On a robot that brushes past people and benches, the emergency stop button must not stand out of the cabinet. Design the well that sinks it. The panel is 1.5 mm steel, and its front face is the datum. It has a 64 mm hole with two slots, top and bottom, 5.6 wide and 69 over both. The button is a standard 22 mm operator to IEC 60947-5-1; its head is 34 mm across, its top stands 22 mm above its seat, and the head's underside 12. It is released by a twist of the fingers. Behind the panel there is 78 mm of height between two frame rails. The well is fitted from the front, without screws. 60 a year.

Sixty a year won't pay for a mould, and the shape has undercuts, so I print it in PA12 and paint it yellow.

It is a cup with its floor 28 mm behind the panel's face. The button's top then lies 6 mm inside the panel's face, safe from a passing sleeve. The wall widens toward the front, and beside the head there is at least 10 mm for the fingers that twist it. The floor is 3 mm thick with a 22.3 mm hole.

A 76 mm rim bears on the panel when someone hits the button. Behind the sheet four barbs stand 0.75 mm past the hole's edge. Pushing one closed barb through would squeeze the thin wall by about 2.3 %, which nylon takes, but no hand could do it. To press a closed 2 mm wall of PA12 (1700 MPa) in by 0.75 mm all round takes about 33 N per millimetre of edge, 6.7 kN in all, and so some 5 kN of push on the barb's slope; the rim close by adds to that. So the barbs sit on four tongues between the keys, 8 mm wide and 12 mm long, which 1 mm slits free at their sides and at their front ends; the rest of the wall is at most 63.5 mm across and slips through the hole. The tongues bend by the same 0.75 mm at 1.5 % strain, under a push of about 35 N. A bent tongue's tip also rises by about 0.3 mm toward the rim, and a square barb 0.3 mm behind the sheet could stay stuck in the hole. The barb's face therefore slopes, from 0.3 mm behind the sheet at the hole's edge to 0.6 mm at its tip. Two 5 mm keys in the slots stop the cup turning with the button.

The price of the recess is that a flat palm may not press the button. That has to be tested with users.

The part in OpenSCAD (millimetres):

```openscad
// Stop guard. A well for a 22 mm operator to IEC 60947-5-1.

$fn = 180;

SHEET = 1.5;
GUARD_D = 76;
GUARD_HOLE = 64;
GUARD_DEPTH = 28;
GUARD_FLOOR = 3;
GUARD_KEY = 5;
TONGUE_W = 8;
TONGUE_L = 12;
SLIT = 1;  // round a tongue's sides and front end

r = GUARD_HOLE / 2 - 0.25;
back = -GUARD_DEPTH - GUARD_FLOOR;
side = (TONGUE_W + SLIT) / 2;

module body() {
    rotate_extrude()
        polygon([
            [22.3 / 2, back], [r - 5, back], [r - 0.6, -6], [r, -SHEET - 0.3], [r, 0],
            [GUARD_D / 2, 0], [GUARD_D / 2, 1.5], [GUARD_D / 2 - 1.5, 3],
            [r - 1, 3], [r - 2, 1], [r - 2.4, -6], [r - 6.7, -GUARD_DEPTH], [22.3 / 2, -GUARD_DEPTH]
        ]);
}

module key() {
    translate([-GUARD_KEY / 2, r - 0.5, -SHEET - 0.3])
        cube([GUARD_KEY, GUARD_HOLE / 2 + 2 - (r - 0.5), SHEET + 0.3]);
}

module barb() {
    rotate([0, 0, -8])
        rotate_extrude(angle = 16)
            polygon([
                [r - 1.2, -7], [GUARD_HOLE / 2 + 0.75, -SHEET - 0.6],
                [GUARD_HOLE / 2, -SHEET - 0.3], [r - 1.2, -SHEET - 0.3]
            ]);
}

module slit(y, width, length) {
    translate([r - 7, y - width / 2, -SHEET - 0.3 - length])
        cube([10, width, length + SLIT]);
}

difference() {
    union() {
        body();
        // keys, against the twist that releases the button
        for (angle = [0, 180])
            rotate([0, 0, angle]) key();
        // barbs on tongues that bend; their faces slope, since a bent tongue's tip rises
        for (angle = [45, 135, 225, 315])
            rotate([0, 0, angle]) barb();
    }
    // the slits, which also trim the barb's ends
    for (angle = [45, 135, 225, 315])
        rotate([0, 0, angle]) {
            slit(0, TONGUE_W + 2 * SLIT, 0);
            slit(-side, SLIT, TONGUE_L);
            slit(side, SLIT, TONGUE_L);
        }
}
```
